- The hub-side half of a hand-locked fold in a drone arm.
- Datum: the butt face on the arm's axis; distances run back towards the hub.
- Arm tube: 35 mm outside, its end 18 mm back.
- The other half has a butt face 45.5 mm across and a tongue 10 mm thick. It turns on a vertical pin, 5 x 24 mm, 5.5 mm back and 16 mm to one side, and must stop after 105°.
- A lock sleeve slides over this part. It is bored 45.6 mm in front and 41.2 mm behind, pulls forward against a shoulder 20 mm back, and must slide back 40 mm, its tail then 68 mm back.
- Three leads pass through, needing an 18 mm way.
- Load: 68 N m of upward bending when locked.
- Fertiliser dries on it; 1,800 a year.

Most of this part is round, so it is turned from 7075-T6 bar, whose strength suits the thin fork beside the pin. The collar is 45.5 mm across and the barrel 41 mm, both running fits in the sleeve; the step between them takes the sleeve's pull. The whole socket is 79 mm long, so the sleeve can slide right clear of the joint. The tube is bonded in a 35.1 mm bore over 61 mm and held by screws at the far end.

The fork's slot is then milled 10.1 mm wide. The metal round the pin is cut to a 5.5 mm radius, ending in a short flat that the other half's face meets at 105°.

The pin slips into a 5.03 mm seat, rests on a 4.8 mm ledge and is bonded. A press fit would leave lasting tension, and 7075-T6 can crack under that where fertiliser wets it.

The model, in FreeCAD:

```python
"""Inner socket."""

import math

import FreeCAD as App
import Part
from FreeCAD import Vector

BARREL_D, COLLAR_D, WIRE_WAY, TUBE_SEAT_D = 41, 45.5, 18, 35.1
LOCK_D = 48
INNER_END, INNER_SEAT, INNER_SCREW, COLLAR_START = -79, -18, -72.5, -20
PIN_AT = (-5.5, 16)
PIN_L = 24
PIN_SPOT = 7
PIN_SEAT_D, PIN_SEAT_L, PIN_LEDGE_D = 5.03, 23.6, 4.8  # the pin slips into the fork until its chamfer stands on a ledge, and is bonded at its upper end with retaining compound
SLOT_L = 14
SLOT_W = 10.1
STOP_L, STOP_RUN_OUT = 7, 5  # the flat that the outer butt face lies on when the arm is folded
FOLD_ANGLE = 105
KNUCKLE = App.Placement(Vector(*PIN_AT, 0), App.Rotation(Vector(0, 0, 1), FOLD_ANGLE - 90))
KNUCKLE_R = -PIN_AT[0]
INNER_SOCKET_OUT = [(BARREL_D - 2, INNER_END), (BARREL_D, INNER_END + 2), (BARREL_D, COLLAR_START), (COLLAR_D - 0.6, COLLAR_START), (COLLAR_D, COLLAR_START + 0.3), (COLLAR_D, 0)]
INNER_SOCKET_IN = [(TUBE_SEAT_D + 1, INNER_END), (TUBE_SEAT_D, INNER_END + 0.5), (TUBE_SEAT_D, INNER_SEAT), (WIRE_WAY + 4, INNER_SEAT), (WIRE_WAY, INNER_SEAT + 2), (WIRE_WAY, -1.5), (WIRE_WAY + 3, 0)]


def half_section(outside, inside):
    """The sketch of a turned piece, from its outlines."""
    corners = [Vector(h, d / 2, 0) for d, h in [*outside, *inside[::-1]]]
    return Part.Face(Part.makePolygon(corners + corners[:1]))


def knuckle_point(x, y):
    """A point of the clearance profile, given in the frame of the folded arm."""
    return KNUCKLE.multVec(Vector(x, y, -LOCK_D))


socket = half_section(INNER_SOCKET_OUT, INNER_SOCKET_IN).revolve(Vector(0, 0, 0), Vector(1, 0, 0), 360)
socket = socket.cut(Part.makeBox(SLOT_L, LOCK_D, SLOT_W, Vector(-SLOT_L, 0, -SLOT_W / 2)))

# round the knuckle, along the stop flat, and out through its run-out
pin = Vector(*PIN_AT, -LOCK_D)
half_fold = math.radians(FOLD_ANGLE / 2)
nose = pin + Vector(KNUCKLE_R, 0, 0)
nose_middle = pin + Vector(KNUCKLE_R * math.cos(half_fold), KNUCKLE_R * math.sin(half_fold), 0)
stop_start = knuckle_point(0, KNUCKLE_R)
stop_end = knuckle_point(-STOP_L, KNUCKLE_R)
bend = STOP_RUN_OUT * math.sqrt(0.5)
run_out_middle = knuckle_point(-STOP_L - bend, KNUCKLE_R + STOP_RUN_OUT - bend)
run_out_end = knuckle_point(-STOP_L - STOP_RUN_OUT, KNUCKLE_R + STOP_RUN_OUT)
outer_corners = [
    run_out_end,
    knuckle_point(-STOP_L - STOP_RUN_OUT, KNUCKLE_R + 4 * STOP_RUN_OUT),
    Vector(KNUCKLE_R, LOCK_D, -LOCK_D),
    Vector(KNUCKLE_R, PIN_AT[1], -LOCK_D),
    nose,
]
clearance = Part.Wire([
    Part.Arc(nose, nose_middle, stop_start).toShape(),
    Part.LineSegment(stop_start, stop_end).toShape(),
    Part.Arc(stop_end, run_out_middle, run_out_end).toShape(),
    *Part.makePolygon(outer_corners).Edges,
])
socket = socket.cut(Part.Face(clearance).extrude(Vector(0, 0, 2 * LOCK_D)))

socket = socket.cut(Part.makeCylinder(PIN_LEDGE_D / 2, 2 * LOCK_D, pin))
socket = socket.cut(Part.makeCylinder(PIN_SEAT_D / 2, PIN_SEAT_L, Vector(*PIN_AT, PIN_L / 2 - PIN_SEAT_L)))
socket = socket.cut(Part.makeCylinder(PIN_SPOT / 2, LOCK_D, Vector(*PIN_AT, PIN_L / 2)))
socket = socket.cut(Part.makeCylinder(2, 2 * LOCK_D, Vector(INNER_SCREW, -LOCK_D, 0), Vector(0, 1, 0)))

result = socket
Part.show(result)
```
